The carriage on our gantry's arm needs a side cover over its guides. It screws to the edges of two 12.7 mm end plates, whose outer faces are 310 mm apart. Measure across from the arm's centre and out from the rail seats. The end plates' edge runs at 118.7 out, then down the side at 274 across, then back at 63 behind the seats. It has 18 mm bevels with 4 mm corner radii. M6 threads in the side edge of both lie 30 and 12 behind the seats and 68 and 86 out. The carriage plate ends at 232 across, with its face at 121 out. On one side of the carriage only, a cable bracket also screws through the cover into one end plate: at 10 out on the side face, and at 243 across on the top. On that side the carriage plate also reaches round the cover's end and starts again at 282 across, so the cover has to slide in along the arm. One part should fit both sides. It carries no other load and moves at 1.4 m/s. Fifty a year.

One bent sheet can follow the end plates all the way round, so the cover is 2.28 mm DC01, laser cut, with four 45° bends. The inside bend radius is 3 mm. The end plates' 4 mm corners clear it, and the sheet lies flat on the edges.

Its top lip starts 1 mm beyond the carriage plate. Since 118.7 + 2.3 = 121 mm, the two faces finish flush. The lower lip turns in 41 mm, to 215 mm across, and stiffens the long free edge. The side face lies at 274 + 2.3 = 276.3 mm, which leaves 5.7 mm to the outer part of the carriage plate.

Eight 6.6 mm holes match the threads. Two more serve the cable bracket and stay unused on the other side, which costs less than a second version. At 310 mm long the cover ends level with the end plates. Its edges are broken 0.3 mm because people handle it during service.

CAD program (build123d, mm):

```python
"""Y skirt."""

import math
from dataclasses import dataclass, replace
from build123d import *

SKIRT_T = 2.28
GAUGE = 3.04
HALF = 12.7
EDGE_BREAK = 0.3  # on cut edges within reach, where the piece is too large or too limp for the tumbler
DECK = 121  # from the rail seats to the outer face of the carriage plate
SKIRT_BEVEL = 18
SKIRT_R = 3
Y_HALF = 155
Y_PLATE_V = 232
Y_SHIELD_OUT = 274
Y_SHIELD_BACK = -63
Y_SHIELD_TOP, Y_SKIRT_BACK = DECK - SKIRT_T, 215
DUCT_U = -170
SIDES = (-1, 1)


def point(frame, *xyz):
    return (frame * Pos(*xyz)).position


def heading(frame, way):
    return point(frame, *way) - frame.position


CLEARANCE = {3: 3.4, 4: 4.5, 5: 5.5, 6: 6.6, 8: 9, 10: 11, 12: 13.5, 16: 17.5}  # ISO 273
COUNTERBORE = {3: 6, 6: 11, 8: 15, 10: 18, 12: 20, 16: 26}  # DIN 974-1
POINT_SLOPE = 0.3  # height of a 118 degree drill point, in diameters


@dataclass(frozen=True)
class Holes:
    """Like holes: their mouths, the way in, and what is cut there."""
    points: list
    d: float
    depth: float
    along: tuple = (0, 0, -1)
    screw: int = 0
    pitch: float = 0
    blind: bool = False
    reamed: bool = False
    sink: float = 0
    countersunk: bool = False
    lead_in: float = 0

    def moved(self, frame):
        return replace(self, points=[point(frame, *p) for p in self.points], along=tuple(heading(frame, self.along)))


def clear(screw, points, depth, **more):
    return Holes(points, CLEARANCE[screw], depth, screw=screw, **more)


def turned(outline):
    """Half a section, in (radius, height), to revolve about Z."""
    with BuildSketch(Plane.XZ) as half:
        Polygon(*outline, align=None)
    return half.sketch


def hole_shape(holes):
    r = holes.d / 2
    outline = [(0, 0), (r, 0)]
    if holes.sink:
        wide = COUNTERBORE[holes.screw] / 2
        mouth = [(wide + holes.lead_in, 0), (wide, holes.lead_in)] if holes.lead_in else [(wide, 0)]
        outline = [(0, 0), *mouth, (wide, holes.sink), (r, holes.sink)]
    elif holes.countersunk or holes.lead_in:
        wide = 1.12 * holes.screw if holes.countersunk else r + holes.lead_in  # ISO 10642
        outline = [(0, 0), (wide, 0), (r, wide - r)]
    outline.append((r, holes.depth))
    floor = holes.depth
    if holes.blind and holes.pitch:
        r, floor = r - holes.pitch / 2, floor + 3 * holes.pitch
        outline += [(r, holes.depth), (r, floor)]
    outline.append((0, floor + holes.blind * 2 * r * POINT_SLOPE))
    return Solid.revolve(turned(outline).face(), 360, Axis.Z)


def drill(*tables):
    """Cuts the holes into the part that is being built."""
    for holes in tables:
        shape = hole_shape(holes)
        with Locations(*[Plane(p, z_dir=holes.along) for p in holes.points]):
            add(shape, mode=Mode.SUBTRACT)


def outline_of(corners):
    """A face from corners (x, y) or (x, y, radius)."""
    if sum(a[0] * b[1] - a[1] * b[0] for a, b in zip(corners, corners[1:] + corners[:1])) < 0:
        corners = corners[::-1]
    with BuildSketch() as face:
        Polygon(*[c[:2] for c in corners], align=None)
        for c in corners:
            if len(c) == 3:
                fillet(face.vertices().sort_by_distance((c[0], c[1], 0))[0], c[2])
    return face.sketch


def mirrored(half):
    return half + [(-c[0], *c[1:]) for c in half[::-1]]


def oblong(width, height, *radius):
    return mirrored([(width / 2, -height / 2, *radius), (width / 2, height / 2, *radius)])


def beside(line, distance):
    """The open polygon that runs at this distance to the left of line."""
    lefts = [(Vector(b) - Vector(a)).normalized().rotate(Axis.Z, 90) for a, b in zip(line, line[1:])]
    return [tuple(Vector(p) + (a + b) * (distance / (1 + a.dot(b))))[:2] for p, a, b in zip(line, lefts[:1] + lefts, lefts + lefts[-1:])]


@dataclass(frozen=True)
class Fold:
    """Bent sheet of one section: line is one face in (y, z), the metal lies to its left, and it is centred along x."""
    line: list
    thickness: float
    radius: float
    length: float


DUCT_SCREW_X = HALF / 2 - Y_HALF - DUCT_U
UPPER_WEB_SCREW = clear(6, [(DUCT_SCREW_X, Y_PLATE_V + 11, DECK + GAUGE)], GAUGE)
STAY_W = 10


def bevelled(out, top, low, *radius):
    """The outer side of a housing, from the top down."""
    return [(*corner, *radius) for corner in ((out - SKIRT_BEVEL, top), (out, top - SKIRT_BEVEL), (out, low + SKIRT_BEVEL), (out - SKIRT_BEVEL, low))]


Y_SKIRT = Fold([(Y_PLATE_V + 1, Y_SHIELD_TOP), *bevelled(Y_SHIELD_OUT, Y_SHIELD_TOP, Y_SHIELD_BACK), (Y_SKIRT_BACK, Y_SHIELD_BACK)], SKIRT_T, SKIRT_R, 2 * Y_HALF)
Y_SHIELD_U = Y_HALF - HALF / 2
Y_SKIRT_SCREWS = clear(6, [(s * Y_SHIELD_U, Y_SHIELD_OUT + SKIRT_T, w) for s in SIDES for w in (-30, -12, 68, 86)], SKIRT_T, along=(0, -1, 0))
Y_SKIRT_STAY = replace(Y_SKIRT_SCREWS, points=[(-Y_SHIELD_U, Y_SHIELD_OUT + SKIRT_T, STAY_W)])
Y_SKIRT_PASS = clear(6, [(-Y_SHIELD_U, UPPER_WEB_SCREW.points[0][1], DECK)], SKIRT_T)
fold = Y_SKIRT
holes = [Y_SKIRT_SCREWS, Y_SKIRT_PASS, Y_SKIRT_STAY]
window = None
broken = True

line, near, far = fold.line, list(fold.line), beside(fold.line, fold.thickness)
for k in range(1, len(line) - 1):
    left = (Vector(line[k]) - Vector(line[k - 1])).cross(Vector(line[k + 1]) - Vector(line[k])).Z > 0
    near[k] += (fold.radius + fold.thickness * left,)
    far[k] += (fold.radius + fold.thickness * (not left),)
with BuildPart() as piece:
    extrude(Plane.YZ * outline_of(near + far[::-1]), fold.length / 2, both=True)
    if broken:
        rims = [piece.faces().sort_by_distance((Vector(0, *near[k]) + Vector(0, *far[k])) / 2)[0] for k in (0, -1)]
        cut = [edge for face in [*rims, *piece.faces().filter_by(Axis.X)] for edge in face.edges()]
        chamfer([edge for edge in cut if not math.isclose(edge.length, fold.thickness, abs_tol=0.01)], EDGE_BREAK)
    if window:
        at, *sizes = window
        extrude(at * outline_of(oblong(*sizes)), fold.thickness, mode=Mode.SUBTRACT)
    drill(*holes)

result = piece.part
```
